The switchgear bay of a dispensing machine draws its cooling air through one wall, which closes an opening 240 mm wide and 600 mm high between 50 mm square steel frame tubes. Measured from the opening's lower front corner, the fan's centre is 110 mm back and 137 mm up; the fan has a 120 mm square frame, a 115.6 mm duct and four M4 screws on a 105 mm square, and a 125 mm filter guard sits on the other face under the same screws. Fan, guards and filter weigh about 0.3 kg, the air carries textile lint, and 120 walls are needed a year.

This is a flat wall with a light fan on it, so 1.2 mm DC01 sheet is enough. I make it 238 x 598 mm and weld it to the tubes. They stiffen all four edges, so it needs no flanges and no bending. A sheet of the opening's full 240 x 600 mm would have no play, and tubes that welding has pulled 1 mm together would keep it out. The smaller outline leaves 1 mm all round for the weld to bridge.

The air hole is 114 mm, 0.8 mm smaller all round than the fan's duct, so the frame's rim bears on sheet and lint cannot slip in beside it. Four 4.5 mm holes on the 105 mm square take the M4 screws, which clamp filter, wall and fan together. Some 15 mm of sheet remains between each of them and the air hole.

The laser cuts outline and holes in one go, which suits 120 a year without a punch. The panel is powder coated with the body.

The part in CadQuery (millimetres):

```python
"""Fan panel. The origin is the middle of the sheet, x runs to the back and y up.

FAN_Y and FAN_Z count from the machine's front and the floor; the opening's lower front corner lies at 50 and 135.
"""

import cadquery as cq

CLEAR = {3: 3.4, 4: 4.5, 5: 5.5, 6: 6.6}
FRAME_BOTTOM, FRAME_TOP = 85, 785
TUBE = 50
KNEE_DEPTH = 290
BAY_H = FRAME_TOP - FRAME_BOTTOM - 2 * TUBE
BAY_Z = (FRAME_TOP + FRAME_BOTTOM) / 2
SKIN = 1.2
WELD_GAP = 1  # all round, as welding pulls the tubes together
FAN_Y = 160
FAN_Z = 272
FAN_P = 105  # pitch of the four screw holes


x, y = FAN_Y - (KNEE_DEPTH + TUBE) / 2, FAN_Z - BAY_Z
result = (
    cq.Workplane("XY")
    .box(KNEE_DEPTH - TUBE - 2 * WELD_GAP, BAY_H - 2 * WELD_GAP, SKIN, centered=(True, True, False))
    .faces(">Z")
    .workplane(origin=(x, y, SKIN))
    .hole(114)
    .rarray(FAN_P, FAN_P, 2, 2)
    .hole(CLEAR[4])  # 120 mm fan
)
```
